We need an enclosure for the control board that turns with a fire robot's water monitor. Its back goes against a 10 mm pad on the monitor's body, 76 mm behind the turning axis, with two M8 screws 60 mm apart on a level line. The gear housing lies below: nothing may reach more than 75 mm under the screws.

The board is 130 × 96 mm, on 10 mm posts at 120 × 86 mm. Six cables arrive from the left through M16 glands, whose inside nuts are 25.4 mm over the corners. A lid on a separate 12 mm frame will close the side away from the monitor; the frame will be made to your outline. The box swings ±60°, so keep within 260 mm of the turning axis. IP65, hosed with water, shaken. 60 a year.

At 60 a year a folded box needs no tool. One 2 mm DC01 blank gives the back and four walls, each bent up at a 2 mm inside radius. The four corners are welded. Welds along the walls' edges alone would miss IP65: the bends stop 4 mm short of each back corner and leave a hole there at least 2 mm wide. So each weld runs on round its back corner and fills that hole, with filler rod, before the box is painted. The model shows the folded sheet without its welds. Then, apart from the lid's side, the only openings are the ones I cut.

The glands set the height. At a pitch of 26 mm their nuts just pass each other, and six of them fit a 165 mm wall. They sit 44 mm from the back, well clear of the board's plane and 18 mm from the rim. The box is 62 mm deep and 250 mm wide, which leaves space beside the board to turn the cables.

The two 9 mm screw holes lie 47 mm below the box's centre. The board can then sit slightly high and leave the screw heads free. A bonded seal under each head closes its hole. The box ends 35.5 mm below the screws, far from the gear housing. With lid and frame its corners swing about 200 mm from the axis.

The model, in FreeCAD:

```python
"""Monitor box. The origin is the middle of the back's outer face; Z points away from the monitor, Y up, and the glands are on the -X side. The screws lie at Y = -47."""

import FreeCAD as App
import Part
from FreeCAD import Vector

X = Vector(1, 0, 0)
Y = Vector(0, 1, 0)
Z = Vector(0, 0, 1)
SIDES = (1, -1)
CLEAR = {3: 3.4, 4: 4.5, 5: 5.5, 6: 6.6, 8: 9, 10: 11, 12: 13.5, 16: 17.5, 20: 22}
SKIN = 2
SEAM = 0.02
HEADER_Z = 1000
BOX = (62, 250, 165)
BOX_Z = 1047
BOX_SCREW_Y = 30
BOX_GLANDS = (-65, -39, -13, 13, 39, 65)

deep, wide, high = BOX
BEND = 2 * SKIN  # outer radius, with a bend of one thickness inside


def folded(reach, width, angle):
    """A wall and its bend, drawn on the +X side with its outer face at reach, then turned about Z.
    The walls of a tray are bent up from its floor and welded to each other."""
    length = width - 2 * (SKIN + SEAM)
    wall = Part.makeBox(SKIN, length, deep - BEND, Vector(reach - SKIN, -length / 2, BEND))
    half = width / 2 - BEND
    strip = Part.Face(Part.makePolygon([
        Vector(reach - SKIN, -half, BEND),
        Vector(reach - SKIN, half, BEND),
        Vector(reach, half, BEND),
        Vector(reach, -half, BEND),
        Vector(reach - SKIN, -half, BEND),
    ]))
    bend = strip.revolve(Vector(reach - BEND, 0, BEND), Y, 90)
    return [piece.rotated(Vector(0, 0, 0), Z, angle) for piece in (wall, bend)]


floor = Part.makeBox(wide - 2 * BEND, high - 2 * BEND, SKIN, Vector(BEND - wide / 2, BEND - high / 2, 0))

# welds are not drawn: each runs on round its back corner and fills the hole there
walls = []
for angle in (0, 180):
    walls += folded(wide / 2, high, angle)
    walls += folded(high / 2, wide, angle + 90)
part = floor.multiFuse(walls).removeSplitter()

holes = [Part.makeCylinder(CLEAR[8] / 2, SKIN + 2, Vector(s * BOX_SCREW_Y, HEADER_Z - BOX_Z, -1), Z) for s in SIDES]
holes += [Part.makeCylinder(16.5 / 2, SKIN + 2, Vector(-wide / 2 - 1, y, 44), X) for y in BOX_GLANDS]

result = part.cut(holes)
Part.show(result)
```
